Inside a robot's elbow, a small motor turns the forearm through cables. It needs a mount on the elbow housing. Datum: the forearm's axis, seen along it; u up, v sideways; depth from the housing's seat face, toward the motor.

- Seat: flat, u -77.5 to -47, v -14 to 20. It has M4 threads at (-73, -7) and (-73, 12), and 4 mm pins, 5 mm proud: a round one at (-73, 2.5), and a diamond pin, relieved toward the round one, at (-53, -7).
- Motor: 66 mm across, axis at (-37.4, 28.2), mounting face at depth 6, 26 mm spigot 3 mm long, four M3 threads on a 38 mm circle. Its capstan points back past the seat face.
- A cable drum, 84 mm across, turns on the forearm's axis 1.5 mm beyond the seat face. Capstan and drum are 0.8 mm apart.
- Wiring, 14 mm across, leaves along the forearm's axis.
- Load: 240 N across the capstan.
- 300 a year.

Seat and motor face are parallel, 6 mm apart, so a flat 6 mm plate does the whole job. It is laser cut from 6061; the 26 mm motor bore and the holes are machined afterwards.

With 0.8 mm between capstan and drum, screws in clearance holes would not hold the position. The two pins do: when the forearm is driven one way, the pull between capstan and drum runs almost straight over the diamond pin, which then takes nearly all of the 240 N, and on its relieved section of 7.6 mm² that is about 32 MPa of shear, which a steel pin bears easily. They sit 22 mm apart on the seat.

The drum turns only 1.5 mm away, so the motor's M3 heads are sunk 3.3 mm on that side. The two M4 screws enter from the motor's side, where their heads may stand out.

The outline is about 63 × 64 mm. It follows the motor at 23 mm from its axis, narrows to the seat across one slanted edge, and stops 14 mm short of the forearm's axis, which keeps it out of the wiring.

CAD program (OpenSCAD, mm):

```openscad
// Bracket for the motor that turns the forearm (J5).
//
// The origin lies on the elbow's hinge (J4), 115 below the forearm's axis: u = y - 115, v = z, depth = 8 - x.

$fn = 96;
eps = 0.01;

ELBOW_OFFSET = 115;  // from the elbow's hinge to the forearm's axis

function polar(r, angle) = [r * cos(angle), r * sin(angle)];

CLEAR_3 = 3.4;
CLEAR_4 = 4.5;
HEAD_3 = 5.5;
DOWEL_PLAY = 0.02;

CABLE_GAP = 1.8;  // between a capstan and its drum, in diameters of the cable
LIGHT_CABLE = 0.45;

// The small motor
pilot = 26;
foot_r = 19;
foot = 3;
plate = 6;
capstan = 8;

TONGUE_REAR = 8;
J5_DRUM_R = 42;
J5_MOTOR_ANGLE = 143;
J5_APART = J5_DRUM_R + CABLE_GAP * LIGHT_CABLE + capstan / 2;
J5_MOTOR_YZ = [ELBOW_OFFSET, 0] + polar(J5_APART, J5_MOTOR_ANGLE);
J5_BRACKET_SCREWS = [[42, -7], [42, 12]];
J5_BRACKET_DOWELS = [[42, 2.5], [62, -7]];

feet = [for (k = [0:3]) J5_MOTOR_YZ + polar(foot_r, 45 + 90 * k)];

function unit(v) = v / norm(v);

// Points of the arc that rounds corner c, between its neighbours
function rounding(before, c, after, r, steps = 32) =
    let (
        a = unit(before - c),
        b = unit(after - c),
        half = acos(a * b) / 2,
        centre = c + unit(a + b) * r / sin(half),
        start = c + a * r / tan(half) - centre,
        first = atan2(start[1], start[0])
    )
    [for (k = [0:steps]) centre + polar(r, first + (180 - 2 * half) * k / steps)];

// A convex face through corners [u, v, radius], counterclockwise
module outline(points) {
    n = len(points);
    corners = [for (p = points) [p[0], p[1]]];
    polygon([
        for (i = [0:n - 1])
            each rounding(corners[(i + n - 1) % n], corners[i], corners[(i + 1) % n], points[i][2])
    ]);
}

module holes(places, d) {
    for (p = places) translate(p) circle(d = d);
}

y = J5_MOTOR_YZ[0];
z = J5_MOTOR_YZ[1];

module bracket() {
    difference() {
        linear_extrude(plate) difference() {
            outline([
                [37.5, -13, 4],
                [y + 23, -13, 12],
                [y + 23, z + 23, 12],
                [y - 23, z + 23, 10],
                [37.5, 19, 4]
            ]);
            // Pilot bore and screw holes of the motor
            holes([J5_MOTOR_YZ], pilot);
            holes(feet, CLEAR_3);
            holes(J5_BRACKET_SCREWS, CLEAR_4);
            holes(J5_BRACKET_DOWELS, 4 + DOWEL_PLAY);
        }
        // Sunk heads of the motor's screws
        sunk = foot + 0.3;
        translate([0, 0, plate - sunk])
            linear_extrude(sunk + eps) holes(feet, HEAD_3 + 0.5);
    }
}

translate([TONGUE_REAR - plate, 0, 0]) rotate([90, 0, 90]) bracket();
```
